The ends of two cross tubes on an outdoor vehicle frame are open to rain and mud. We need a closure for them, 800 a year.

Each tube is 38.1 mm wide with 3 mm walls and 5 mm outer corner radii. Its end is notched to sit on a square sleeve, so that only the top 25 mm shows above the sleeve's flat top, as an upside-down U. Take the sleeve's top, on the tube's centreline, as datum. The sleeve's flat runs on for 17 mm beyond the tube's end. A 6 mm drain hole in the tube's underside, halfway along, stays open and lets the air out during welding and coating.

The closure carries no load. It must keep water out for the frame's life, and the frame is powder coated after it is fitted.

With no load to carry, the only question is how to get a tight seam all round. I use a flat piece of 2.66 mm S235 sheet, laser-cut, that stands on the sleeve and lies against the tube's end.

It is 34.1 mm wide and 23 mm high. The opening inside the tube's walls is 32.1 × 22 mm, so the cap laps the steel by 1 mm at the sides and top and can't fall in. The other 2 mm of wall stays bare as a ledge for the weld. Its upper corners have a 3 mm radius, which keeps that ledge even round the tube's 5 mm corners.

The straight lower edge rests on the sleeve's flat and sets the height by itself, so the cap needs no jig.

CAD program (OpenSCAD, mm):

```openscad
// Cross cap. Stands on the sleeve and closes a cross tube

$fn = 96;

TUBE_R = 5;
PLATE_THIN = 2.66;
CROSS_W = 38.1;
CROSS_RISE = 25;

side = CROSS_W / 2 - 2;
top = CROSS_RISE - 2;
corner_r = TUBE_R - 2;

module cap() {
    linear_extrude(PLATE_THIN)
        hull() {
            translate([-side, 0])
                square([2 * side, top - corner_r]);
            for (x = [-1, 1])
                translate([x * (side - corner_r), top - corner_r])
                    circle(corner_r);
        }
}

cap();
```
